The console of an industrial metal printer hides its keyboard behind a flap, which folds down to make a shelf for typing. Design the flap.

- Opening: 400 mm wide, 172 mm high. Positions are from the middle of its lower edge and from the console's face, with which the shut flap is flush.
- Hinge axis: 16 mm up, 12 mm behind the face. Two steel lugs, 24 mm long and centred 170 mm to either side, join the flap. Their 6 mm pins slide in from the sides.
- Open at 90°, it rests on the hinge arms, whose stop faces lie 8 mm above the axis and 6 to 20 mm behind it.
- Keyboard: 290 x 100 x 13 mm, 0.32 kg, bonded inside, centred 69 mm up.
- Recessed pull: body 96 x 30 mm, rim on the face 102 x 36 mm, centred 138 mm up.
- A 60 N magnet holds the flap's back, 157 mm up and 120 mm right.
- Indoors; 40 a year.

The magnet needs a steel back, so the flap is 2 mm DC01 sheet. At 40 a year it is laser-cut and folded, which needs no press tool.

The face is 396 x 166 mm. That leaves 2 mm at the sides and top, and 4 mm below. The lower gap is larger because the folded corner swings 15.3 mm from the hinge axis, and the opening's edge is only 16 mm away.

All four edges fold back 20 mm. The folds stiffen the face against the hand: the magnet's 60 N at 141 mm from the axis takes 60 x 141 / 122 = 69 N at the pull. The lower fold also makes the stop. Its edge lies 20 - 12 = 8 mm from the axis, so it meets the hinge arms at 90°. The lugs are welded into its corner.

A 7 mm hole in each side fold lets the 6 mm pins through. The pull's window is 97 x 31 mm, which leaves 0.5 mm all round the pull's body. At 96 x 30 mm the pull would have no play, and the flap's paint would make it jam. The pull's rim covers the window's edge by 2.5 mm all round, and the keyboard is 3.5 mm away.

The part in build123d (millimetres):

```python
"""Keyboard flap, shut. y runs inward from the console's face; z is from the floor, with the opening's lower edge at z = 1678."""

import math
from build123d import *

X, Y, Z = Vector(1, 0, 0), Vector(0, 1, 0), Vector(0, 0, 1)
SHEET = 2
LIP = 20
FLAP_HALF, FLAP_Z, PULL, PULL_Z = 198, (1682, 1848), (96, 30), 1816
HINGE_IN = 12
CUT = Mode.SUBTRACT
SKETCH_PLANES = {"x": (Plane.YZ, X), "y": (Plane.XZ, Y), "z": (Plane.XY, Z)}


def across(axis, span):
    """The sketch plane where span starts; its two coordinates are the other axes in the order x, y, z."""
    plane, way = SKETCH_PLANES[axis]
    return Plane(origin=way * min(span), x_dir=plane.x_dir, z_dir=plane.z_dir)


def push(sketch, axis, span, mode):
    extrude(sketch.sketch, amount=max(span) - min(span), dir=SKETCH_PLANES[axis][1], mode=mode)


def rounded(outline):
    """Sketches an outline of (u, v) or (u, v, corner radius)."""
    with BuildSketch() as sketch:
        Polygon(*[p[:2] for p in outline], align=None)
        for radius in sorted({p[2] for p in outline if len(p) > 2}):
            spots = [p[:2] for p in outline if p[2:] == (radius,)]
            fillet([v for v in sketch.vertices() if any(math.dist((v.X, v.Y), s) < 1e-4 for s in spots)], radius)
    return sketch.sketch


def prism(axis, span, outline, mode=Mode.ADD):
    with BuildSketch(across(axis, span)) as sketch:
        add(rounded(outline))
    push(sketch, axis, span, mode)


def pad(axis, span, size, at=((0, 0),), r=0, mode=Mode.ADD):
    """Extrudes rectangles, with round corners if r is given."""
    with BuildSketch(across(axis, span)) as sketch:
        with Locations(*at):
            if r:
                RectangleRounded(*size, r)
            else:
                Rectangle(*size)
    push(sketch, axis, span, mode)


def window(axis, span, size, at=((0, 0),), r=0):
    pad(axis, span, size, at, r, CUT)


def boss(axis, span, d, at=((0, 0),), mode=Mode.ADD):
    with BuildSketch(across(axis, span)) as sketch:
        with Locations(*at):
            Circle(d / 2)
    push(sketch, axis, span, mode)


def bore(axis, span, d, at=((0, 0),)):
    boss(axis, span, d, at, CUT)


def sheet_section(path, t=SHEET):
    """Sheet along a path, its thickness to the left. A corner has an inside radius of t, or its third number."""
    ways = [(Vector(*b[:2]) - Vector(*a[:2])).normalized() for a, b in zip(path, path[1:])]
    near, far = [], []
    for point, before, after in zip(path, [ways[0], *ways], [*ways, ways[-1]]):
        other = Vector(*point[:2]) + Z.cross(before + after) * (t / (1 + before.dot(after)))
        turn, r = before.cross(after).Z, point[2] if len(point) > 2 else t
        radii = ((), ()) if abs(turn) < 1e-6 else ((r + t,), (r,)) if turn > 0 else ((r,), (r + t,))
        near.append((*point[:2], *radii[0]))
        far.append((other.X, other.Y, *radii[1]))
    return near + far[::-1]


def folded(axis, span, path, t=SHEET):
    prism(axis, span, sheet_section(path, t))


def top_flange(x, z, depth):
    folded("x", x, [(depth, z), (0, z), (0, z - 3 * SHEET)])


def bottom_flange(x, z, depth):
    folded("x", x, [(0, z + 3 * SHEET), (0, z), (depth, z)])


def pan(x, z, bottom=LIP, top=LIP, sides=LIP):
    """A panel with its face on y = 0 and four edges folded inward."""
    flat_x, flat_z = [(a + 2 * SHEET, b - 2 * SHEET) for a, b in (x, z)]
    folded("z", flat_z, [(x[0], sides), (x[0], 0), (x[1], 0), (x[1], sides)])
    bottom_flange(flat_x, z[0], bottom)
    top_flange(flat_x, z[1], top)


PIN_WAY = 7  # the flap's hinge pins go in from the sides

with BuildPart() as flap:
    pan((-FLAP_HALF, FLAP_HALF), FLAP_Z)
    window("y", (0, SHEET), (PULL[0] + 1, PULL[1] + 1), [(0, PULL_Z)], r=2)  # play for the pull's body, and room for paint
    bore("x", (-FLAP_HALF, FLAP_HALF), PIN_WAY, [(HINGE_IN, FLAP_Z[0] + HINGE_IN)])

result = flap.part
```
